The body of a hollow robot wrist swings about a cross axis and carries the tool flange on an axis square to it; distances count from where they meet. In front, the flange's bearing, 86 outside, lies at 51 to 59, with an 80 mm bevel gear behind it and a retainer with eight M3 screws on a 95 circle at 62; a liner with an 86 pilot and four M3 on that circle closes the rear at −46. On the right side only, a joint bearing of 70 bore lies at 60 to 73 outside a 7 mm seal ring, a ring gear ends at 70 with eight M5 and a 5 mm pin on a 57 circle, and an idler shaft with a 55 mm bevel pinion runs in two 35 × 11.75 tapered bearings at 43 and 65.25; fixed parts come within 54, 120 N m act at peak, and 1,000 are needed a year.

The body is a tube with one trunnion, sand-cast in A356 because it swings at the arm's far end. Its outside is just under 104 mm, which clears the fixed parts by 2 mm. The 77 mm core leaves 13 mm of wall, and 8.8 remain at the flange bearing's seat.

The trunnion has a 70 mm journal from 53 to 69. It stops 1 mm short of the ring gear, so the gear's screws clamp the joint bearing and the seal ring. With the 29 mm idler hole through it, 120 N m bend it with only about 4 MPa. A 44 mm boss runs on to 77 and holds the outer idler bearing.

The bevel pinion is too big for the trunnion's hole, so it enters from the left through a 60 mm opening. A seat of 68 mm there takes a pressed plug. Recesses at both ends of the tube hold O-rings against the oil.

The model, in build123d:

```python
"""Wrist body."""

import math
from functools import cache
from typing import NamedTuple
from build123d import *

TOP, RIGHT, FRONT = Plane.XY, Plane.XZ, Plane.YZ  # they look along +z, -y and +x
CENTRE = (0, 0)
STOCK = 3  # on cast faces that are machined
PITCH = {3: 0.5, 4: 0.7, 5: 0.8, 6: 1, 8: 1.25, 10: 1.5, 12: 1.75, 16: 2}
TAP_DRILL = {3: 2.5, 4: 3.3, 5: 4.2, 6: 5, 8: 6.8, 10: 8.5, 12: 10.2, 16: 14}
DRILL_POINT = 140
SHIM = 0.5  # behind both gears of each hypoid and bevel pair; picked at assembly for contact and backlash
SQUEEZED = 0.8  # what is left of an O-ring's cord or of a gasket's thickness
CLAMP_GAP = 0.2  # under a retainer, so that it bears on its bearing
GEAR_GAP = 1  # between a ring gear and its hub, so that they clamp their bearing even with the whole shim peeled off


def polar(radius, angle, about=CENTRE):
    return about[0] + radius * math.cos(math.radians(angle)), about[1] + radius * math.sin(math.radians(angle))


def bolt_circle(d, count, first=0, about=CENTRE):
    return [polar(d / 2, first + k * 360 / count, about) for k in range(count)]


def corners(x0, y0, x1, y1):
    return [(x0, y0), (x1, y0), (x1, y1), (x0, y1)]


def outline(points, r=0):
    """A face within points (x, y), its corners rounded by r, or each by a third number."""
    face = Face(Wire.make_polygon([p[:2] for p in points]))
    for x, y, *own in points:
        if radius := own[0] if own else r:
            face = face.fillet_2d(radius, [face.vertices().sort_by_distance((x, y, 0))[0]])
    return face


def chamfered(profile):
    """The points (r, z) of a turned profile; a third number chamfers its corner, and a fourth is that chamfer's second leg."""
    points = []
    for before, (r, z, *size), after in zip(profile[-1:] + profile[:-1], profile, profile[1:] + profile[:1]):
        if not size:
            points.append((r, z))
        for other, leg in zip((before, after), 2 * size):
            share = leg / math.dist((r, z), other[:2])
            points.append((r + (other[0] - r) * share, z + (other[1] - z) * share))
    return points


def half_section(profile, plane=TOP):
    """The face that is revolved about the plane's normal."""
    return plane * Face(Wire.make_polygon([(r, 0, z) for r, z in chamfered(profile)]))


def boss(plane, start, end, d, points=(CENTRE,), edge=0, mode=Mode.ADD):
    """Round bosses between two levels of the plane; edge rounds their far ends."""
    solid = Solid.make_cylinder(d / 2, abs(end - start), Plane((0, 0, min(start, end))))
    if edge:
        solid = solid.fillet(edge, solid.edges().group_by(Axis.Z)[-1 if end > start else 0])
    add([plane * Pos(*point) * solid for point in points], mode=mode)


def blend(piece, radius, *spots):
    """Fillets the edges whose middles lie at these spots."""
    for spot in spots:
        fillet(min(piece.edges(), key=lambda edge: (edge @ 0.5 - spot).length), radius)


class Side(NamedTuple):
    """A face at a level of a plane; it looks along (1) or against (-1) the plane's normal."""
    plane: Plane
    level: float
    way: int = 1

    def sunk(self, depth):
        return Side(self.plane, self.level - self.way * depth, self.way)

    def at(self, point=CENTRE, down=0, turn=0):
        """A place on the face, or down below it, with z out of the metal."""
        spot = Pos(*point, self.sunk(down).level)
        return self.plane.location * spot * Rot(0, 0, turn) * Rot(0 if self.way > 0 else 180, 0, 0)


class Facing(NamedTuple):
    name: str
    side: Side
    box: tuple  # x0, y0, x1, y1

    def solids(self):
        face = Pos(0, 0, self.side.level) * outline(corners(*self.box))
        return [self.side.plane * Solid.extrude(face, (0, 0, self.side.way * (STOCK + 1)))]


class Seat(NamedTuple):
    name: str
    side: Side
    d: float
    depth: float
    point: tuple = CENTRE
    cored: float = 0  # the hole that is there already
    lead: float = 0.5  # chamfer at the mouth
    above: float = 1  # how far the metal may stand over the side
    corner: float = 0  # radius between wall and floor

    def solids(self):
        r = self.d / 2
        mouth = [(r, -self.lead), (r + self.lead, 0)] if self.lead else []
        profile = [(0, -self.depth), (r, -self.depth), *mouth, (r + self.lead, self.above), (0, self.above)]
        solid = Solid.revolve(half_section(profile), 360, Axis.Z)
        if self.corner:
            solid = solid.fillet(self.corner, solid.edges().filter_by(GeomType.CIRCLE).group_by(Axis.Z)[0])
        return [self.side.at(self.point) * solid]


class Spigot(NamedTuple):
    name: str
    side: Side
    d: float
    depth: float
    cleared: float  # all is cut away out to this diameter
    lead: float = 0.5

    def solids(self):
        r, out = self.d / 2, self.cleared / 2
        profile = [(r, -self.depth), (out, -self.depth), (out, 1), (r - self.lead - 1, 1), (r, -self.lead)]
        return [self.side.at() * Solid.revolve(half_section(profile), 360, Axis.Z)]


def drill_tip(d, angle=DRILL_POINT):
    return d / 2 / math.tan(math.radians(angle / 2))


class Holes(NamedTuple):
    name: str
    side: Side
    points: list
    d: float
    depth: float
    head_d: float = 0  # counterbore
    head_depth: float = 0
    reamed: bool = False
    angle: float = DRILL_POINT

    @property
    def drill(self):
        return round(self.d - self.reamed * (0.2 if self.d <= 13 else 0.5), 1)

    def solids(self):
        r, head = self.d / 2, self.head_d / 2
        mouth = [(r, -self.head_depth), (head, -self.head_depth), (head, 0.5)] if head else [(r, 0.5)]
        end = [(0, -self.depth - drill_tip(self.d, self.angle))]
        if self.reamed:  # the drill goes 2 deeper
            core = self.drill / 2
            end = [(0, -self.depth - 2 - drill_tip(self.drill)), (core, -self.depth - 2), (core, -self.depth)]
        solid = Solid.revolve(half_section([*end, (r, -self.depth), *mouth, (0, 0.5)]), 360, Axis.Z)
        return [self.side.at(point) * solid for point in self.points]


class Taps(NamedTuple):
    name: str
    side: Side
    points: list
    size: int
    depth: float

    @property
    def drilled(self):
        return self.depth + 2.5 * PITCH[self.size]

    def solids(self):
        core, r = TAP_DRILL[self.size] / 2, self.size / 2
        profile = [(0, -self.drilled - drill_tip(2 * core)), (core, -self.drilled), (core, -self.depth), (r, -self.depth),
                   (r, 0.5), (0, 0.5)]
        solid = Solid.revolve(half_section(profile), 360, Axis.Z)
        return [self.side.at(point) * solid for point in self.points]


def sealed_seat(name, side, d, depth, cord, point=CENTRE, cored=0, gap=CLAMP_GAP):
    """A seat with an O-ring's recess at its mouth; the piece that closes it stands off by gap."""
    recess = SQUEEZED * cord - gap
    return [Seat(name, side, d, depth, point, cored, lead=recess + 0.4), Seat("O-ring recess", side, d + 2.8 * cord, recess, point, d, lead=0)]


def radial(plane, angle, radius):
    """The side that looks out from the plane's normal at an angle; its y runs along that normal."""
    return Side(Plane(plane.location * Rot(0, 0, angle) * FRONT.location), radius)


def zero_mark(side, point):
    """A dimple; at zero it stands in line with the one on the joint's other link, or with the pin hole of the tool flange, which has none"""
    return Holes("zero mark", side.sunk(-1), [point], 3, 2.5, angle=118)


def machine(cuts):
    if cuts:
        add([solid for cut in cuts for solid in cut.solids()], mode=Mode.SUBTRACT)


class Bearing(NamedTuple):
    bore: float
    d: float
    width: float

    @property
    def middle(self):
        return (self.bore + self.d) / 4


J5_BEARING = Bearing(70, 100, 13)
J6_BEARING = Bearing(70, 86, 8)
SMALL_TAPER = Bearing(15, 35, 11.75)
FLANKS = {1: 32, -1: 10}  # pressure angles of the pinion's flanks that look to its heel and to its toe
LAPPED_BACKLASH = 0.02


class Hypoid(NamedTuple):
    """A lapped pair with a parallel pinion and a flat ring.
    The pinion's z counts from the foot of the offset, the ring's from the pinion's axis."""
    starts: int
    teeth: int
    offset: float
    radius: float  # of the pinion's pitch cylinder
    thread: tuple  # z at the pinion's toe and heel
    face: tuple  # r at the ring's toe and heel
    shaft: list  # the pinion's profile behind the heel
    key: tuple  # shaft, middle, length
    back: list  # the ring's profile behind the teeth
    nut: int  # the size of the pinion's lock nut
    hand: int = 1  # the side to which the pinion is offset

    @property
    def ratio(self):
        return self.teeth / self.starts

    @property
    def advance(self):
        """The pinion's lead per radian, with which the flanks slide along each other in the middle of the face."""
        return self.offset / (self.ratio - math.sqrt((sum(self.face) / 2) ** 2 - self.offset ** 2) / self.radius)

    @property
    def module(self):
        return 2 * self.advance / self.starts

    def height(self, modules):
        return self.radius + modules * self.module

    def flank(self, side, r):
        """How far a flank of the pinion lies along its axis from the middle of the tooth."""
        return side * (math.pi * self.module / 4 - (r - self.radius) * math.tan(math.radians(FLANKS[side])))

    def generated(self, side, out, high):
        """The point of the ring, at a radius and a height, that a flank of the pinion generates."""
        rolling, lean, across = self.advance * self.ratio, side * math.tan(math.radians(FLANKS[side])), 0
        for _ in range(40):
            r, along = math.hypot(across, high), math.sqrt(out ** 2 - (self.offset + across) ** 2)
            slope = self.advance * high / r ** 2 - lean * across / r
            across -= (self.offset + across - rolling + slope * along) / (1 - lean * along / high)
        travel = along - self.advance * math.atan2(across, high) - self.flank(side, r) - side * LAPPED_BACKLASH / 2
        return Vector(*polar(out, self.hand * math.degrees(math.atan2(self.offset + across, along) + travel / rolling)), high)


SHAFT_BEARING_Z = 179
SHAFT_END = 225
J6_HUB = (-6, 18 - SHIM)
J5_RING_BACK = 19
J5_RING_END = 22
J5_RING_WEB = 10.5
IDLER_BOSS_D = 44
THREAD_ENDS = {"J1": 217, "J4": 161.5, "J5": 209, "J6": 209}
WRIST_SHAFT = [(9, 87), (10, 89), (10, SHAFT_BEARING_Z - SHIM), (7.5, SHAFT_BEARING_Z - SHIM), (7.5, THREAD_ENDS["J5"]),
               (6, THREAD_ENDS["J5"]), (6, SHAFT_END, 0.5)]
J5_SET = Hypoid(2, 60, 24, 7.9, (42, 64), (52, 65), [(9, 64), *WRIST_SHAFT], (12, 217, 14),
                [(65, 15, 0.5), (45.5, 15), (45.5, 17.5, 0.5), (39, 17.5), (39, J5_RING_BACK - SHIM), (35, J5_RING_BACK - SHIM),
                 (35, J5_RING_END, 0.5), (IDLER_BOSS_D / 2 + 0.2, J5_RING_END), (IDLER_BOSS_D / 2 + 0.2, J5_RING_WEB), (46, J5_RING_WEB)], 2)
J6_SET = Hypoid(2, 50, 20, 6, (23, 42), (33, 43), [(7.5, 42), (7.5, 66), (9, 67.5), *WRIST_SHAFT], J5_SET.key,
                [(43, 13, 0.5), (13, 13), (13, J6_HUB[1]), (6.7, J6_HUB[1]), (6.7, J6_HUB[0]), (13, J6_HUB[0], 0.5), (13, 6), (16, 9),
                 (31, 9)], 2, hand=-1)
CORE_PLUG_D = 68
WRIST_SHAFTS = [(-92, J5_SET.offset), (-95, -J6_SET.offset)]  # J5 above, J6 below
HOUSING_INSIDE = Side(RIGHT, 60, -1)
BODY_D = 104
BODY_FRONT, BODY_REAR, TRUNNION, BODY_LEFT = Side(FRONT, 62), Side(FRONT, -46, -1), Side(RIGHT, 77), Side(RIGHT, -52, -1)
TRUNNION_STEP, J5_CIRCLE = Side(RIGHT, -WRIST_SHAFTS[0][0] - J5_RING_END - GEAR_GAP), 57
J5_RING_PIN = [polar(J5_CIRCLE / 2, 0)]
J5_RING_BOLTS, J6_RETAINER_BOLTS, LINER_BOLTS = bolt_circle(J5_CIRCLE, 8, 22.5), bolt_circle(95, 8, 22.5), bolt_circle(95, 4, 45)
J6_BEARING_X, SEAL_RING_L, BODY_CORE, IDLER_Z = 51, 7, 77, 43
WRIST_BODY_CUTS = [
    Facing("front face", BODY_FRONT, (-54, -54, 54, 54)),
    *sealed_seat("J6 bearing seat", BODY_FRONT, J6_BEARING.d, BODY_FRONT.level - J6_BEARING_X, 1.5, cored=BODY_CORE),
    Seat("gear room", BODY_FRONT, 82, 45, cored=BODY_CORE, lead=0),
    Taps("retainer screws", BODY_FRONT, J6_RETAINER_BOLTS, 3, 8),
    Facing("rear face", BODY_REAR, (-54, -54, 54, 54)),
    *sealed_seat("liner pilot", BODY_REAR, 86, 4, 1.5, cored=BODY_CORE, gap=0),
    Taps("liner screws", BODY_REAR, LINER_BOLTS, 3, 9.5),
    Facing("trunnion end", TRUNNION, (-46, -46, 46, 46)),
    Spigot("idler boss", TRUNNION, IDLER_BOSS_D, TRUNNION.level - TRUNNION_STEP.level, 94),
    Spigot("J5 bearing journal", TRUNNION_STEP, J5_BEARING.bore, TRUNNION_STEP.level - HOUSING_INSIDE.level + SEAL_RING_L, 94),
    Seat("outer idler bearing seat", TRUNNION, SMALL_TAPER.d, SMALL_TAPER.width),
    Seat("idler hole", TRUNNION, 29, 37, lead=0),
    Taps("ring gear screws", TRUNNION_STEP, J5_RING_BOLTS, 5, 14.2),
    Holes("ring gear pin", TRUNNION_STEP, J5_RING_PIN, 5, 6, reamed=True),
    Facing("plug face", BODY_LEFT, (-46, -46, 46, 46)),
    Seat("plug seat", BODY_LEFT, CORE_PLUG_D, 6, cored=60),
    Seat("inner idler bearing seat", Side(RIGHT, IDLER_Z, -1), SMALL_TAPER.d, SMALL_TAPER.width, lead=0),
]
WRIST_BODY_MARKS = [zero_mark(radial(RIGHT, 90, 45), (0, 46)), zero_mark(radial(FRONT, 90, BODY_D / 2), (0, 55))]


@cache
def cast_wrist_body():
    with BuildPart() as body:
        boss(FRONT, BODY_REAR.level - STOCK, BODY_FRONT.level + STOCK, BODY_D - 0.4)
        boss(RIGHT, 0, TRUNNION.level + STOCK, 90)
        boss(RIGHT, 0, BODY_LEFT.level - STOCK, 80)
        boss(FRONT, -60, 70, BODY_CORE, mode=Mode.SUBTRACT)
        boss(RIGHT, -60, IDLER_Z, 60, mode=Mode.SUBTRACT)
        blend(body, 3, (0, 33, 40))
    return body.part


def point(place, *spot):
    return [round(v, 3) for v in (place * Pos(*spot or (0, 0, 0))).position]


casting = cast_wrist_body()
cuts = WRIST_BODY_CUTS + WRIST_BODY_MARKS

with BuildPart() as piece:
    add(casting)
    machine(cuts)

result = piece.part
```
